Two of these hold the blade of a pair of pruning shears on its arm, so we need 100,000 a year. Measure from the blade's rear face, which slides on the other jaw: nothing may stand proud of it.

The blade is 3 mm thick, with a 3.2 mm hole countersunk at 90° to 4.8 mm at that face; for one of the two pins it is a slot 3.7 mm long, loaded across its width. The arm lies on the blade and is 5.5 mm thick. Its hole is also 3.2 mm, opening to a recess 3.8 mm across and 2 mm deep at the outer face. The joint is permanent and must have no play, as each pin carries 1120 N across the joint between blade and arm. Rain and sap reach both ends.

A permanent joint without play calls for a rivet that swells as it is set. I head it cold from soft 304 stainless wire, which upsets well and needs no plating that setting would crack.

As set, the shank fills the 3.2 mm holes and the width of the slot. At 1120 N its 8.0 mm² carries 140 MPa of shear.

The 90° head is 4.4 mm across and lies 0.2 mm below the sliding face, so it cannot rub on the other jaw. The tail fills the 3.8 mm recess over its 2 mm depth and ends flush with the arm, with a 0.8 mm rounded rim. That makes the set pin 8.3 mm long.

The part in OpenSCAD (millimetres):

```openscad
// Blade pin. As set. z = 0 is the head's flat face, 0.2 mm in from the blade's rear face; the tail is toward +z.

$fn = 96;

TANG_T = 4;
SCALE_T = 5;
ARM_Z = TANG_T / 2 + SCALE_T;
BLADE_T = 3;
SEAT_Z = BLADE_T / 2;
PIN_TAIL_D = 3.8;
// swelled to the width of its holes; the countersunk head lies below the sliding face
PIN_D = 3.2;
PIN_HEAD_D = 4.4;
PIN_SUNK = 0.2;
PIN_TAIL_T = 2;
PIN_TAIL_R = 0.8;

// Profile of a blade pin's 90 degree head, standing on z = 0.
function pin_head(shank) =
    [[0, 0], [PIN_HEAD_D / 2, 0], [shank / 2, (PIN_HEAD_D - shank) / 2]];

top = ARM_Z + SEAT_Z - PIN_SUNK;
tail = [
    [PIN_D / 2, top - PIN_TAIL_T],
    [PIN_TAIL_D / 2, top - PIN_TAIL_T],
    // rounded rim
    for (i = [0 : $fn / 4])
        let (a = i * 360 / $fn)
        [PIN_TAIL_D / 2 - PIN_TAIL_R + PIN_TAIL_R * cos(a),
         top - PIN_TAIL_R + PIN_TAIL_R * sin(a)],
    [0, top]
];

rotate_extrude()
    polygon(concat(pin_head(PIN_D), tail));
```
